- Cross pin on which a drone's two-bladed rotor hub rocks.
- Datum: the middle of the pin, y along it.
- Yoke: two aluminium cheeks with 8 mm reamed holes, from y = ±21.1 to ±31. The pin stays still in them.
- Hub: turns on the pin by two lined bushes, 8 mm inside, from y = ±11.5 to ±21.
- Loads at full speed, 2,433 rpm: 576 N of lift, and 36.2 N·m of drive torque that passes from yoke to hub through the pin.
- Motion: up to ±7°, once a turn.
- A dealer must be able to take it out with hand tools, from both ends, without marking the yoke.
- The ends may stand out 10 mm beyond the cheeks.
- Rain, dust, farm chemicals. 800 a year.

Torque loads this pin more than lift does. Over cheek centres 52 mm apart, 36.2 N·m gives about 695 N at each end; lift adds 288 N at right angles. From the middle of a cheek to the middle of a bush is 9.8 mm, so the pin bends with √(695² + 288²) × 9.8 = 7.4 N·m. At the drilled section that is about 160 MPa, and it changes as the rotor works. I take quenched and tempered 42CrMo4, turned from bar, with nickel against rust.

The shank is 7.95 mm, which slides into the 8 mm holes. A 13 mm head, 2.5 mm high, bears on one cheek. The other end has an M5 thread, 13 mm deep, for a screw and washer. The shank is 61.9 mm long, 0.1 mm less than the yoke's width, give or take 0.05 mm. With the yoke's full 62 mm, the screw pulls its washer against the pin's own end and doesn't clamp the cheeks, so the pin can creep round and wear their holes. The cheeks draw in by that 0.1 mm, which is half of the hub's 0.2 mm of play between them. I hold the shank's length to 0.02 mm either way, and ask the yoke's designer to hold its 62 mm to 0.03 mm.

Even the least difference, 0.05 mm, keeps the pin still. A cheek 38 mm wide, 9.9 mm thick and 27 mm high to the pin takes 0.8 kN to bend by its half of that from a stiff root; I count on 0.5 kN, as the root gives. With a friction of 0.15, at radii of 5.5 mm under the head and 6 mm under the washer, that holds the pin with 0.9 N·m. The load of 752 N in each cheek's hole adds 0.9 N·m. The bushes, 32.5 mm apart, carry about 1,150 N each, and with a friction of 0.1 they drag the pin round with only 0.9 N·m.

Without a hold, the pin would turn with its end screw. The head has a hexagon socket for a 4 mm key, 3.5 mm deep, which reaches a little into the shank. Chamfers at the tip lead it through the bushes without scraping their lining.

The part in CadQuery (millimetres):

```python
"""Teeter pin. Here z runs along it and z = 0 lies under the head; the brief's datum, the middle, is at z = -30.95."""

from math import cos, radians, tan
import cadquery as cq

PITCH = {3: 0.5, 4: 0.7, 5: 0.8, 6: 1.0, 8: 1.25}
CORE = {3: 2.5, 4: 3.3, 5: 4.2, 6: 5.0, 8: 6.8}
TAP_RUN_OUT = 3  # drilled beyond a blind thread, in pitches
YOKE_W = 62
TEETER_D = 8
TEETER_PIN = (TEETER_D, YOKE_W - 0.1, 13, 2.5, 5)  # shorter than the yoke is wide, so that the end screw clamps the cheeks
PIN_PLAY, PIN_THREAD, LEAD_IN = 0.05, 13, 0.5
PIN_SOCKET = {5: (4.05, 4.2), 6: (5.05, 5.2)}  # flats and pilot by thread: an ISO 2936 key holds the pin against its screw
PIN_SOCKET_DEPTH, PIN_PILOT_DEPTH = 3.5, 4.5


def turned(profile):
    """Revolves corners (diameter, z) about z."""
    points = [(d / 2, z) for d, z in profile]
    return cq.Workplane("XZ").polyline(points).close().revolve(360, (0, 0), (0, 1))


def sleeve_pin_profile(d, grip, head_d, head_h):
    """From the tapped tip to the top of the head, which bears on z = 0."""
    shank = d - PIN_PLAY
    return [(shank - 2 * LEAD_IN, -grip), (shank, LEAD_IN - grip), (shank, 0), (head_d, 0), (head_d, head_h - LEAD_IN), (head_d - 2 * LEAD_IN, head_h)]


def blind_tap(d, depth):
    deep, core = depth + TAP_RUN_OUT * PITCH[d], CORE[d]
    return turned([(0, 0), (d, 0), (d, depth), (core, depth), (core, deep), (0, deep + core / 2 * tan(radians(31)))])


def blind_pilot(d, depth):
    return turned([(0, 0), (d, 0), (d, -depth), (0, -depth - d / 2 * tan(radians(31)))])


def sleeve_pin(d, grip, head_d, head_h, thread):
    flats, pilot = PIN_SOCKET[thread]
    socket = (
        cq.Workplane("XY", origin=(0, 0, head_h))
        .polygon(6, flats / cos(radians(30)))
        .extrude(-PIN_SOCKET_DEPTH)
    )
    return (
        turned([(0, -grip), *sleeve_pin_profile(d, grip, head_d, head_h), (0, head_h)])
        .cut(blind_tap(thread, PIN_THREAD).translate((0, 0, -grip)))
        .cut(blind_pilot(pilot, PIN_PILOT_DEPTH).translate((0, 0, head_h)))
        .cut(socket)
    )


result = sleeve_pin(*TEETER_PIN)
```
